At the rear of a crawler's side beam, two of these plates, one on each side, guide the track's idler and take its thrust. Datum: the beam's rear end, at its underside.

- The beam is 50 mm wide and 100 mm high. The plates are welded to its sides, to the anchor and to a tie between them, an 8 mm bar 63 mm behind the datum, from 15 to 85 mm up.
- The idler's axle slides on 28 mm spacers, 124 mm up, from 156 to 230 mm behind the datum.
- A yoke bar crosses above both plates. Its rear face is 98 mm ahead of the axle and its underside 104 mm up.
- The thrust ends on an anchor plate whose rear face is 97 mm ahead of the datum. The thrust line is 127 mm up, and a 50 mm spring lies on it between the plates, behind the anchor.
- A 200 mm road wheel can rise beside the beam until its centre is 72 mm ahead and 90 mm below.
- Worst load for the pair: 10 kN of thrust, and 3.6 kN down on the axle.
- 400 a year.

One flat plate can do all of this, so the fork is laser-cut from 8 mm S355 and deburred.

The slot is 28.4 mm wide with 74 mm between its end centres, the axle's full travel. About 10 mm of plate stays above and behind it. In front of the slot the plate steps down to the beam's top, so the yoke bar passes with 4 mm to spare below and behind.

An ear runs forward along the beam and butts on the anchor. Its top is 114 mm up, below the spring's widest part, which would otherwise touch the plate. The ear narrows from 52 mm at the anchor to 42.4 mm at its root, where thrust passes 43.8 mm above its middle: 5 kN x 43.8 mm / 2,400 mm³ = 91 MPa in bending, plus 15 in tension, as the spring pushes the anchor forward.

At the beam's end the cut-back corner leaves the plate 89.6 mm high, and down load gives 1.8 kN x 230 mm / 10,704 mm³ = 39 MPa.

The lower front corner is cut back by 30 x 24 mm. Left square, it would clear the risen wheel by only 5 mm.

The part in CadQuery (millimetres):

```python
"""Idler fork. Its front ear reaches along the beam to the anchor.

x points forward and y up, from the robot's origin. The beam's rear end, at its underside, lies at x = -615, y = 248.
"""

import cadquery as cq

BEAM_TUBE = (50, 100, 2.5)
BEAM_Z = 298
BEAM_END = 615
BEAM_TOP = BEAM_Z + BEAM_TUBE[1] / 2
BEAM_BOTTOM = BEAM_Z - BEAM_TUBE[1] / 2
SPACER_D = 28
SPROCKET_Z = 372
IDLER_X = -790
FORK_T = 8
FORK_X = 598
FORK_TOP = 396
FORK_RELIEF = (30, 24)
TENSION, SLOT_END = (-55, 5), 24  # the idler's setting, from where it stands with the track hanging slack; 45 mm rearward leave 8 mm of slack
YOKE_REACH = 98
FORK_TIE_X = -678
RECOIL = 14
ANCHOR_X = -518
ANCHOR_T = 12
ANCHOR_EAR_Z = (310, 362)

FORK_HEEL = [(FORK_X, BEAM_BOTTOM + FORK_RELIEF[1], 3), (FORK_X + FORK_RELIEF[0], BEAM_BOTTOM, 10)]

rear, front = IDLER_X + TENSION[0] - SLOT_END, IDLER_X + TENSION[0] + YOKE_REACH - 4
ear = [
    (-FORK_X, ANCHOR_EAR_Z[0], 10),
    *[(ANCHOR_X, z, 0) for z in ANCHOR_EAR_Z],
    (ANCHOR_X - ANCHOR_T, ANCHOR_EAR_Z[1], 10),
    (-BEAM_END, BEAM_TOP, 10),
]
# x, y and corner radius
outline = [
    *[(-x, z, r) for x, z, r in FORK_HEEL[::-1]],
    *ear,
    (front, BEAM_TOP, 3),
    (front, FORK_TOP, 20),
    (rear, FORK_TOP, 25),
    (rear, 340, 25),
    (FORK_TIE_X - 20, BEAM_BOTTOM, 10),
]

fork = cq.Workplane("XY").polyline([(x, y) for x, y, r in outline]).close().extrude(FORK_T)
for x, y, r in outline:
    if r:
        fork = fork.edges(cq.selectors.NearestToPointSelector((x, y, FORK_T / 2))).fillet(r)

slot = (
    cq.Workplane("XY")
    .center(IDLER_X + (sum(TENSION) + RECOIL) / 2, SPROCKET_Z)
    .slot2D(TENSION[1] - TENSION[0] + RECOIL + SPACER_D + 0.4, SPACER_D + 0.4)
    .extrude(FORK_T)
)

result = fork.cut(slot)
```
